This is the front half of the skin round a robot's shoulder roll drive. Datum: the point where the roll axis (fore and aft) meets the pitch axis (sideways).

The drive is 94 mm across. Its bracket has a ring that reaches 48.5 mm ahead; it is 98 mm across on the side toward the body, but no larger than the drive on the far side. The next link's hub, 64 mm across, turns in the middle of the front, and that link's own cover sweeps past 52.5 mm ahead. Toward the body, a fixed housing of 102 mm ends 63 mm from the datum; the shoulder turns against it. The only thread for this half is an M3 in the bracket, facing forward, 55.5 mm toward the body and 43 mm ahead. A rear half meets it in the plane of the pitch axis.

It carries no load but hands and knocks. 40 a year for shoulders, and 40 more in black for the ankles. No moulds.

With 1 mm to spare on most sides, the skin is drawn from its neighbours. A drum of 103 mm with a 2 mm wall leaves 0.5 mm round the bracket's ring where it is widest. Its front ends at 51.5 mm, 1 mm behind the cover that sweeps past. The 66 mm opening leaves 1 mm round the turning hub.

Toward the body the drum runs into an open neck, 100 mm across, which stops 1.5 mm short of the fixed housing.

There is only one screw, at the neck. Across from it I put a 2 mm rib inside the wall, 0.3 mm off the drive, so the far side bears on metal when someone presses it. The bracket's ring is no larger than the drive there, so the rib passes over it as the half goes on from the front. The screw's head is sunk in a 9 mm boss.

PA12 powder printing makes wall, boss and rib together and needs no mould. The half is then painted, in either colour. It can only come off once the next link is removed.

CAD program (build123d, mm):

```python
"""Shoulder front cover."""

import math
from collections import namedtuple
from functools import cache
from build123d import *

SHOULDER_FACE, SHOULDER_ROOT = 44, 62  # the ankle shares these
HIP_FACE, HIP_ROOT = 50, 71
Screw = namedtuple("Screw", "pitch hole head bore key")
METRIC = {3: Screw(0.5, 3.4, 5.5, 6, 2.5), 4: Screw(0.7, 4.5, 7, 7.6, 3), 5: Screw(0.8, 5.5, 8.5, 9.5, 4), 6: Screw(1, 6.6, 10, 11, 5)}
Rear = namedtuple("Rear", "name journal bearing_d bearing_w shaft_bore tube tube_bore posts brake_d brake_h post_h ring_d ring_t fast_d board_d plug_r plate_h cable lead_pitch lead_hole leads bush anvil")
SMALL = Rear("S", 15, 24, 5, 12, 11, 9, 42, 54, 9, 12, 22, 2.5, 30, 56, 22, 5.5, 4, 8.2, 1.15, 2.8, 4.8, 22)
LARGE = Rear("L", 25, 37, 7, 20, 19, 16, 60, 76, 12, 15, 32, 3, 44, 80, 32, 6.5, 5, 12, 2.15, 4.2, 6.4, 34)
Drive = namedtuple("Drive", "size ratio d pcd screw screw_len pilot ring flange out_d out_pcd out_screw out_len disc pin motor_d stack motor_len gap_d rotor_bore rim rear")
D25 = Drive(25, 100, 94, 84, 4, 40, 74, 9, 27, 66, 52, 5, 16, 9, 3.5, 76, 10, 20, 55, 44, 2, LARGE)
D32 = Drive(32, 80, 114, 102, 5, 40, 90, 10, 27, 82, 66, 6, 20, 9, 3.5, 85, 18, 29, 63, 51, 2.2, LARGE)
D32_ROLL = D32._replace(ratio=100)  # hip roll carries the whole body beside the standing leg
RUN_GAP = 1
Cross = namedtuple("Cross", "drive face root neck saddle start back rim tip")
SHOULDER_CROSS = Cross(D25, SHOULDER_FACE, SHOULDER_ROOT, 19, 27, -38, -28, 98, -18)
HIP_CROSS = Cross(D32_ROLL, HIP_FACE, HIP_ROOT, 21, 32, -42, -35, D32.d, -48.5)
WALL = 2
SEAM = 0.3
BOSS_D = 9
BOSS_FLOOR = 2.5
SHOULDER_R = 51.5
SHOULDER_NECK = 50
SHOULDER_BACK = 64
HIP_R = 60
HIP_NECK = 56
HIP_BACK = 68


def outline(points):
    """A flat face through corners (u, v) or (u, v, radius); a negative radius is a chamfer."""
    corners = []
    for before, p, after in zip([points[-1], *points], points, [*points[1:], points[0]]):
        at = Vector(p[:2])
        corners += [at - (Vector(q[:2]) - at).normalized() * p[2] for q in (before, after)] if len(p) > 2 and p[2] < 0 else [at]
    return rounded(Face(Wire.make_polygon(corners)), [p for p in points if len(p) > 2 and p[2] > 0])


def rounded(face, corners):
    """The face with the corner nearest each (u, v, radius) rounded."""
    face = face.face()
    for u, v, radius in corners:
        face = face.fillet_2d(radius, [min(face.vertices(), key=lambda corner: math.hypot(corner.X - u, corner.Y - v))])
    return face if face.normal_at().Z > 0 else -face


def prism(face, axis, a, b):
    """A face drawn as seen along the axis (x: y and z; y: x and z; z: x and y), from a to b."""
    plane = {"x": Plane.YZ.offset(min(a, b)), "y": Plane.XZ.offset(-max(a, b)), "z": Plane.XY.offset(min(a, b))}[axis]
    return Solid.extrude(plane * face.face(), plane.z_dir * abs(b - a))


def rod(d, start, way, length):
    return Solid.make_cylinder(d / 2, length, Plane(start, z_dir=way))


def turned(points, plane=Plane.XY):
    """The solid that an outline (radius, height) sweeps round the plane's z axis."""
    return plane * Solid.revolve(Plane.XZ * outline(points), 360, Axis.Z)


def disc(d, u=0, v=0):
    return Face(Wire.make_circle(d / 2, Plane((u, v, 0))))


def slab(w, h, r, u=0, v=0):
    return outline([(u + i * w / 2, v + j * h / 2, r) for i, j in ((-1, -1), (1, -1), (1, 1), (-1, 1))])


def largest(shape):
    return max(shape.solids(), key=lambda solid: solid.volume)


def barrel(radius, a, b, round_a, round_b, plane, wall=0):
    """A drum along the plane's z axis from a to b, with rounded rims; with a wall, the room inside it."""
    return turned([(0, a + wall), (radius - wall, a + wall, max(round_a - wall, 0)), (radius - wall, b - wall, max(round_b - wall, 0)), (0, b - wall)], plane)


def cross_skin(radius, neck, root, back, wall):
    """A barrel along y, with a neck toward -x that meets the drive before it."""
    stub = rod(2 * (neck - wall), (-root + 0.5 - wall, 0, 0), (1, 0, 0), root - 0.5 + wall)
    return barrel(radius, -neck - 1.5, back, 3, 16, Plane((0, 0, 0), x_dir=(1, 0, 0), z_dir=(0, 1, 0)), wall).fuse(stub)


def shoulder_skin(wall=0):
    return cross_skin(SHOULDER_R, SHOULDER_NECK, SHOULDER_ROOT, SHOULDER_BACK, wall)


def hip_skin(wall=0):
    return cross_skin(HIP_R, HIP_NECK, HIP_ROOT, HIP_BACK, wall)


def sleeve_r(d):
    return d.motor_d / 2 + (2.5 if d.rear is SMALL else 3)


Y = Vector(0, 1, 0)


def cross_screws(c):
    """Where the covers are screwed on: the point on the link, and the way out of it."""
    return [((-c.root + 6.5, -c.face + RUN_GAP, 0), -Y), ((-c.root + c.drive.disc / 2, c.drive.out_d / 2 - 1, 0), Y)]


def shell(skin, screws, holes=(), pads=(), wall=WALL):
    """A skin made hollow, with a boss and a sunk hole at each screw; pads stay solid, and holes are cut last."""
    bosses = [rod(BOSS_D, at, way, 150) for at, way, *_ in screws]
    sinks = [turned([(0, -1), (METRIC[3].hole / 2, -1), (METRIC[3].hole / 2, BOSS_FLOOR), (3.2, BOSS_FLOOR), (3.2, 150), (0, 150)], Plane(at, z_dir=way)) for at, way, *_ in screws]
    hollow = skin().cut(skin(wall).cut(*bosses, *pads))
    return hollow.cut(*sinks, *holes)


def hub_hole(d, at, way, length):
    return rod(d.out_d, at, way, length)


@cache
def cross_shell(c):
    """Each half has one screw, and across from it a rib that bears on the drive."""
    ribs = [prism(slab(90, 180, 0, 55) - disc(d + 2 * SEAM), "y", y, y + WALL) for d, y in ((c.drive.d, -20), (2 * sleeve_r(c.drive), 12))]
    return shell(hip_skin if c is HIP_CROSS else shoulder_skin, cross_screws(c), [hub_hole(c.drive, (0, -c.face, 0), -Y, 20)], ribs)


c = SHOULDER_CROSS
front = True
whole = cross_shell(c)
front = front
parting = ((0, 2000), (0, -2000))
post = None

way = -1 if front else 1
line = [(y + way * SEAM / 2, z + way * SEAM / 2) for y, z in parting]
region = prism(outline([*line, (way * 300, line[-1][1]), (way * 300, line[0][1])]), "x", -300, 300)
with BuildPart() as cover:
    add(largest(whole & (region.fuse(rod(BOSS_D + 1, Vector(post[0]) - Y, Y, 20)) if post and not front else region)))

result = cover.part
```
